Background: a brushless outrunner motor for a small aircraft needs the part that joins its spinning magnet ring to its shaft. Heights are from the motor's mounting face.

- Steel ring: 25.5 bore, 27.5 outside, top edge at 21.5 mm. It must run true to the shaft.
- Fourteen magnets inside the ring, each 20° wide and 1.5 mm thick, from 8 to 20 mm. They must be evenly spaced.
- Shaft: 3.17 mm, with a 4 mm collar from 24 to 24.8 mm that sets its depth.
- Stationary parts inside: bearing tube to 23.3 mm, with a spring washer that works in a gap of 0.4 to 1 mm above it; stator core of 11 mm radius from 8 to 20 mm; windings to 21.6 mm high and 9.85 mm radius.
- The propeller's collet begins at 29.6 mm.
- Torque 0.15 N m at peak; up to 10,300 rpm.
- Cooling air must pass through.
- 12,000 a year.

Running true decides the process. The cap is turned from 6061-T6 bar, with spigot, inside and shaft bore cut in one chucking, and then milled.

The 25.56 mm spigot presses into the ring with 0.06 mm of interference. The 3.145 mm bore grips the shaft over 4.2 mm, and a small counterbore seats the shaft's collar, so pressing stops at the right depth.

Below the spigot stand fourteen teeth, 3 mm high. The notches between them are 20.6° wide, which leaves each magnet 0.3° a side and spaces them without a jig. The notches also end at 20 mm, so they set the magnets' height.

The ceiling lies at 24 mm, 0.7 mm above the bearing tube, and slopes down outward, clearing the windings by about 0.7 mm. Outside, the cap is a shallow cone up to 27 mm, with an 8 mm boss that ends at 29 mm, 0.6 mm short of the collet. Four 5.5 mm vents let the air through.

The part in CadQuery (millimetres):

```python
"""Bell cap."""

import cadquery as cq

MOTOR_D = 27.5
STATOR_D = 22
STATOR_Z = 8
STACK = 12
POLES = 14
MAGNET_ARC = 20
RING_TOP = 21.5
RING_WALL = 1
RING_BORE = MOTOR_D - 2 * RING_WALL
CAP_RIM, CAP_CONE, CAP_TOP, CAP_FLAT, CAP_BOSS = 22.3, 27, 29, 13, 8
CAP_BORE, CAP_CEILING, CAP_CEILING_D = 23, 24, 14
CAP_VENTS, VENT_D, VENT_CIRCLE = 4, 5.5, 17
CASTLE_H, CASTLE_D, NOTCH_ARC = 3, 25.4, 20.6  # the cap's teeth, which space the magnets
SHAFT_D = 3.17
STOP_H = 0.8
STOP_SEAT = 4.2
PRESS, SPIGOT_PRESS = 0.025, 0.06  # shaft in the cap, cap in the flux ring


def spun(*outline):
    """The half section of a turned piece, as (radius, z)."""
    return cq.Workplane("XZ").polyline(outline).close()


spigot, bore, seat, foot = (RING_BORE + SPIGOT_PRESS) / 2, (SHAFT_D - PRESS) / 2, STOP_SEAT / 2, STATOR_Z + STACK
notch = spun(
    (STATOR_D / 2, foot - CASTLE_H), (MOTOR_D / 2, foot - CASTLE_H), (MOTOR_D / 2, foot), (STATOR_D / 2, foot)
).revolve(NOTCH_ARC, (0, 0, 0), (0, 1, 0))
cap = spun(
    (seat + 0.2, CAP_CEILING), (CAP_CEILING_D / 2, CAP_CEILING), (CAP_BORE / 2, RING_TOP),
    (CAP_BORE / 2, foot - CASTLE_H), (CASTLE_D / 2 - 0.3, foot - CASTLE_H), (CASTLE_D / 2, foot - CASTLE_H + 0.3),
    (CASTLE_D / 2, foot + 0.1), (spigot, foot + 0.4), (spigot, RING_TOP), (MOTOR_D / 2, RING_TOP),
    (MOTOR_D / 2, CAP_RIM), (CAP_FLAT / 2, CAP_CONE), (CAP_BOSS / 2, CAP_CONE),
    (CAP_BOSS / 2, CAP_TOP - 0.3), (CAP_BOSS / 2 - 0.3, CAP_TOP), (bore, CAP_TOP),
    (bore, CAP_CEILING + STOP_H), (seat, CAP_CEILING + STOP_H), (seat, CAP_CEILING + 0.2),
).revolve(360, (0, 0, 0), (0, 1, 0))
for i in range(POLES):
    cap = cap.cut(notch.rotate((0, 0, 0), (0, 0, 1), (MAGNET_ARC - NOTCH_ARC) / 2 + i * 360 / POLES))
vents = cq.Workplane("XY").polarArray(VENT_CIRCLE / 2, 0, 360, CAP_VENTS).circle(VENT_D / 2).extrude(CAP_TOP)

result = cap.cut(vents)
```
